Seven pivots of this manipulator, in its lifting arm, lift cylinders and tilt, each turn on a 30 mm pin, tapped M10 and 22 mm deep at both ends. A cap on each end keeps the pin in. At the two pivots of the lifting arm's beam it also clamps the bearing's inner ring, 30 mm inside and 36 mm outside, against the parts behind it. The pin's end lies 0.5 mm below the ring's face there.

The outer ring turns past the cap, and its raised rim begins at 57 mm diameter. Inside the rim, its seal lies 0.6 mm below the inner ring's face. Side loads are small; the screw's own clamping force is the main load. Hands and hoses pass close by, so nothing should stand out that can catch. With 14 on each machine, we need 420 a year.

The diameter has to cover the 36 mm inner ring and stay inside the 57 mm rim. At 42 mm it does both, with 7.5 mm free all round. Its edge reaches 3 mm over the turning seal, and clears it by 0.6 mm. The face is flat: since the pin ends 0.5 mm short, the cap bears on the ring and not on the pin.

A countersunk M10 screw leaves no head to catch a hose. Its cone takes 5.7 mm of depth, so at 9 mm thick the cap keeps 3.3 mm of straight hole under it and the head cannot pull through. A 25 mm screw then reaches about 15 mm into the pin, well within its thread.

The part is round with one central hole, so it is turned from S355 bar in one chucking and parted off. The outer edge has a 1.5 mm chamfer for hands. It is zinc plated, because paint under a clamped face would creep and loosen the screw.

CAD program (FreeCAD, mm):

```python
"""Pin cap."""

import FreeCAD as App
import Part
from FreeCAD import Vector

CLEAR = {3: 3.4, 4: 4.5, 5: 5.5, 6: 6.6, 8: 9, 10: 11, 12: 13.5, 16: 17.5, 20: 22, 24: 26}  # ISO 273 medium
CAP_D = 42
CAP_T = 9


def section(corners):
    """Half of a turned piece: corners (diameter, z), or (diameter, z, chamfer)."""
    points = []
    for before, corner, after in zip(corners[-1:] + corners[:-1], corners, corners[1:] + corners[:1]):
        point = Vector(corner[0] / 2, 0, corner[1])
        if len(corner) > 2:
            for c in (before, after):
                points.append(point + (Vector(c[0] / 2, 0, c[1]) - point).normalize() * corner[2])
        else:
            points.append(point)
    return Part.Face(Part.makePolygon(points + points[:1]))


def countersunk(body, m, *places, below=0):
    """For ISO 10642 heads."""
    down = Vector(0, 0, -1)
    sink = 1.12 * m + below
    for place in places:
        hole = Part.makeCylinder(CLEAR[m] / 2, body.BoundBox.DiagonalLength, place, down)
        head = Part.makeCone(sink, 0, sink, place, down)
        body = body.cut(hole).cut(head)
    return body


d = CAP_D
t = CAP_T
m = 10

cap = section([(0, 0), (d, 0, 0.3), (d, t, 1.5), (0, t)]).revolve(Vector(0, 0, 0), Vector(0, 0, 1), 360)
cap = countersunk(cap, m, Vector(0, 0, t))

result = cap.removeSplitter()
Part.show(result)
```
